Two of the four rotors of a 42 g indoor quadcopter turn anticlockwise seen from above, and this propeller lifts at each of them: 10.5 g in hover and about 23 g at full throttle, near 38,000 rpm. Measured from the top of the motor's 9.2 mm bell, a plain 1.0 mm steel shaft stands up 4.6 mm and delivers at most 2.5 mN·m; the guard ring round it has an inner radius of 21.1 mm and ends 2.5 mm up. The thin plastic struts that carry the motor would not bear a 30 N push from above, but a 3 mm hole in its seat leaves the shaft's foot open from below. Owners change propellers at home with a small screwdriver at most, blades often strike furniture, and 40,000 are needed a year.

With a plain shaft and no special tools, a press fit is the simplest hold. Three flats on a 0.93 mm circle grip the 1.0 mm shaft over about 4 mm. The estimated 30 N of friction at 0.5 mm radius carries 15 mN·m, against 2.5 needed. Pressing the propeller on takes the same 30 N, so the shaft's foot must be backed through the hole in the seat, for which a small screwdriver's tip will do. The fit depends on a few hundredths of a millimetre, so it needs testing across the mould's scatter.

The diameter is 40 mm, which leaves 1.1 mm to the ring. Four blades flatten from about 35 degrees at the hub to 18 at the tip, with the high edge leading.

Injection-moulded nylon fills such thin blades and survives knocks. They taper from about 0.95 to 0.65 mm, with a round nose and a 0.5 mm trailing edge, the least the mould fills. At full speed a blade of 0.08 g pulls about 14 N on 6.6 mm² of root, only about 2 MPa.

The hub is cored to a 0.9 mm wall. Its central boss stands 0.4 mm proud, so only that touches the bell.

The part in build123d (millimetres):

```python
"""Propeller CCW. The hub's underside is at z = 0, and the top of the motor's bell at z = -0.4."""

import functools
import math
from build123d import *

PROP_D, BLADES, PROP_LIFT = 40, 4, 0.4
HUB_D, HUB_H, DOME_H, HUB_WALL = 9.2, 8.6, 3.1, 0.9
PROP_BOSS_D, PROP_BORE, PROP_GRIP, BORE_DEPTH, VENT_D = 2.8, 1.2, 0.93, 5.2, 0.6
BLADE_ROWS = [
    # along, trailing edge (across, up), leading edge (across, up), camber, thickness
    (2.6, -2.6, 0.5, 2.8, 5.3, 0.45, 1.0),
    (4.4, -2.1, 0.5, 4.5, 5.15, 0.5, 0.95),
    (6.5, -1.6, 0.6, 5.7, 4.9, 0.55, 0.9),
    (9.0, -1.1, 0.75, 6.1, 4.55, 0.5, 0.8),
    (12.0, -0.6, 1.05, 5.9, 4.2, 0.45, 0.75),
    (15.7, -0.25, 1.45, 5.15, 3.8, 0.3, 0.7),
    (20.3, 0.05, 2.1, 3.8, 3.3, 0.15, 0.65),
]
TRAILING_T = 0.5  # the nose is round; the trailing edge keeps the least land that the mould fills
AEROFOIL = [(0, 0), (0.2, 0.6), (0.45, 0.95), (0.7, 1)]  # share of the chord from the trailing edge, and of the thickness over that edge's
BLADE_NOSE = [(0.9, 0.9), (0.975, 0.55), (1, 0)]  # share of the chord, and of the thickness
DOWN = (Align.CENTER, Align.CENTER, Align.MAX)


def turned(points):
    """A ring or disc about z, from the (r, z) corners of its section."""
    with BuildPart() as part:
        with BuildSketch(Plane.XZ):
            Polygon(*points, align=None)
        revolve(axis=Axis.Z)
    return part.part


def blade_line(row, lift):
    """Points of a blade's section from the trailing edge to the nose: lift is 1 on its back, 0 in its middle, -1 on its face."""
    x, y0, z0, y1, z1, camber, thickness = row
    steep = math.hypot(1, (z1 - z0) / (y1 - y0))
    stations = [*((t, TRAILING_T + (thickness - TRAILING_T) * share) for t, share in AEROFOIL), *((t, thickness * share) for t, share in BLADE_NOSE)]
    return [Vector(x, y0 + (y1 - y0) * t, z0 + (z1 - z0) * t + (4 * camber * t * (1 - t) + lift * wall / 2) * steep) for t, wall in stations]


def blade():
    sections, steps = [], [math.sqrt(1 - t) for t, _ in AEROFOIL + BLADE_NOSE[:-1]]
    for row in BLADE_ROWS:
        skin = blade_line(row, 1) + blade_line(row, -1)[-2::-1]
        sections.append(Face(Wire([Edge.make_spline(skin, parameters=[*(-s for s in steps), 0, *steps[::-1]]), Edge.make_line(skin[-1], skin[0])])))
    with BuildPart() as part:
        loft(sections)
        Cylinder(PROP_D / 2, 2 * HUB_H, mode=Mode.INTERSECT)
    return part.part


@functools.cache
def make_propeller_ccw():
    r, shoulder, land = HUB_D / 2, HUB_H - DOME_H, 0.9
    with BuildPart() as propeller:
        with BuildSketch(Plane.XZ):
            with BuildLine():
                Polyline((land, HUB_H), (0, HUB_H), (0, 0), (r, 0), (r, shoulder))
                EllipticalCenterArc((land, shoulder), r - land, DOME_H, start_angle=0, arc_size=90)
            make_face()
        revolve(axis=Axis.Z)
        with PolarLocations(0, BLADES):
            add(blade())
        with BuildSketch(Plane.XZ) as hollow:  # the hub is cored round its boss
            Polygon((PROP_BOSS_D / 2, 0), (r - HUB_WALL, 0), (r - HUB_WALL - 0.1, shoulder + 0.6), (PROP_BOSS_D / 2 + 0.1, HUB_H - HUB_WALL), align=None)
            fillet(hollow.vertices().sort_by(Axis.Y)[2:], 0.5)
        revolve(axis=Axis.Z, mode=Mode.SUBTRACT)
        Cylinder(PROP_BOSS_D / 2, PROP_LIFT, align=DOWN)  # the boss seats on the motor's bell
        with BuildSketch(Plane.XY.offset(-PROP_LIFT)):  # three flats grip the 1 mm shaft, and go on and off with about 30 N
            Circle(PROP_BORE / 2)
            RegularPolygon(PROP_GRIP / 2, 3, major_radius=False, mode=Mode.INTERSECT)
        extrude(amount=PROP_LIFT + BORE_DEPTH, mode=Mode.SUBTRACT)
        add(turned([(0, -PROP_LIFT), (PROP_BORE / 2 + 0.15, -PROP_LIFT), (VENT_D / 2, 0.2), (VENT_D / 2, BORE_DEPTH), (VENT_D / 2 - 0.03, HUB_H), (0, HUB_H)]), mode=Mode.SUBTRACT)  # lead-in and vent
    return propeller.part


result = make_propeller_ccw()
```
